Please design the lowest plate of a small racing quadcopter. With a deck above, it clamps four arms and two spacers.

Datum: craft centre, x across, y along. All holes repeat in the four quadrants.
- M3 standoff screws: (15, 27) and (15, 77).
- M3 board-stack screws: (15.25, 15.25).
- M3 arm bolts: 11 and 30 mm out along lines 38° from x.
- 2.5 mm dowels, fixed in the arms, which must slip in with hardly any play: (4.57, 3.57) and (22.58, 13.33).

The arms are 14 mm wide and need support to 37 mm from the centre. Each brings up to 9.5 N of lift, 105 mm out. The spacers need support over a width of 35 mm, out to y = ±79, and on 4 mm radius ears round their screws. Each is open in the middle, 23 mm wide from y = ±31 to ±73, and needs no support there.

From the arms' underside to the ground there is 5 mm, which must also hold 1.65 mm screw heads. It lands on grass and concrete. Keep it light. We need 50 a year.

The plate is a flat clamp with many accurate holes, so I mill it from 2 mm phenolic laminate in one setting. With the screw heads it takes 3.65 mm of the 5 mm available.

The outline follows what it supports: a 35 mm body, an ear of 4 mm radius round each standoff screw, and a 14 mm tongue under each arm. Each tongue ends 37 mm out, which leaves 68 mm of free arm. Inside corners are blended to 3 mm for the cutter and to avoid sharp notches.

Screw holes are 3.2 mm, since the screws only clamp. The dowels do the locating, so their holes are 2.52 mm. A 0.3 mm countersink on the arm side leads them in, because each arm's two dowels enter together.

Four 20 × 16 mm windows lie on the centreline, away from the screws. They remove about 2450 mm³, some 3.4 g.

The part in CadQuery (millimetres):

```python
"""Bottom plate. Nose toward -y, left side toward +x; the arms lie on its upper face."""

import math
import cadquery as cq

SIDES = (-1, 1)  # right, left
M3_CLEAR = 3.2
DOWEL_SLIP = 2.52
LEAD_IN = 0.3  # countersink of the dowel holes
ARM_ANGLE = 38  # from the cross axis
ARMS = (180 - ARM_ANGLE, 180 + ARM_ANGLE, ARM_ANGLE, -ARM_ANGLE)  # rear right, front right, rear left, front left
QUADRANTS = ((-1, 1), (-1, -1), (1, 1), (1, -1))
ROW, INNER_Y, END_Y = 15, 27, 77  # standoff rows, 2 clear of 127 mm propellers
STANDOFFS = [(side * ROW, y) for y in (-END_Y, -INNER_Y, INNER_Y, END_Y) for side in SIDES]
STACK = 30.5  # the standard flight controller hole square
STACK_HOLES = [(sx * STACK / 2, sy * STACK / 2) for sx, sy in QUADRANTS]
LOWER_T = 2
BODY_W, BODY_END, EAR_R, BLEND_R = 35, 79, 4, 3
ARM_W = 14
ARM_BOLTS = (11, 30)  # along the arm
ARM_DOWELS = ((5.8, 0), (26, -3.4))  # along and across; their play moves a motor by 0.1, of the 2.3 between the propellers
BELLY_WINDOW, BELLY_WINDOW_R, BELLY_WINDOW_Y = (20, 16), 4, (-62, -42, 42, 62)


def polar(radius, angle):
    return radius * math.cos(math.radians(angle)), radius * math.sin(math.radians(angle))


BOLT_HOLES = [polar(u, angle) for angle in ARMS for u in ARM_BOLTS]
DOWEL_HOLES = [
    (sx * (along[0] + across[0]), sy * (along[1] + across[1]))
    for sx, sy in QUADRANTS
    for along, across in ((polar(u, ARM_ANGLE), polar(v, ARM_ANGLE + 90)) for u, v in ARM_DOWELS)
]


def blended(body, radius):
    """The plate with its inside corners rounded for the cutter."""
    return (
        body.faces("<Z").wires().toPending()
        .offset2D(radius)
        .offset2D(-radius)
        .extrude(LOWER_T, combine=False)
    )


def lower_body():
    """The body with an ear round each standoff, and a tongue under each arm's root."""
    body = (
        cq.Workplane("XY")
        .rect(BODY_W, 2 * BODY_END)
        .extrude(LOWER_T)
        .pushPoints(STANDOFFS)
        .circle(EAR_R)
        .extrude(LOWER_T)
    )
    for angle in (ARM_ANGLE, -ARM_ANGLE):
        body = body.union(
            cq.Workplane("XY").slot2D(2 * ARM_BOLTS[1] + ARM_W, ARM_W, angle).extrude(LOWER_T)
        )
    return blended(body, BLEND_R)


belly_windows = (
    cq.Workplane("XY")
    .pushPoints([(0, y) for y in BELLY_WINDOW_Y])
    .rect(*BELLY_WINDOW)
    .extrude(LOWER_T)
    .edges("|Z")
    .fillet(BELLY_WINDOW_R)
)

result = (
    lower_body()
    .cut(belly_windows)
    .faces(">Z")
    .workplane(origin=(0, 0, 0))
    .pushPoints(STANDOFFS + STACK_HOLES + BOLT_HOLES)
    .hole(M3_CLEAR)
    .faces(">Z")
    .workplane(origin=(0, 0, 0))
    .pushPoints(DOWEL_HOLES)
    .cskHole(DOWEL_SLIP, DOWEL_SLIP + 2 * LEAD_IN, 90)
)
```
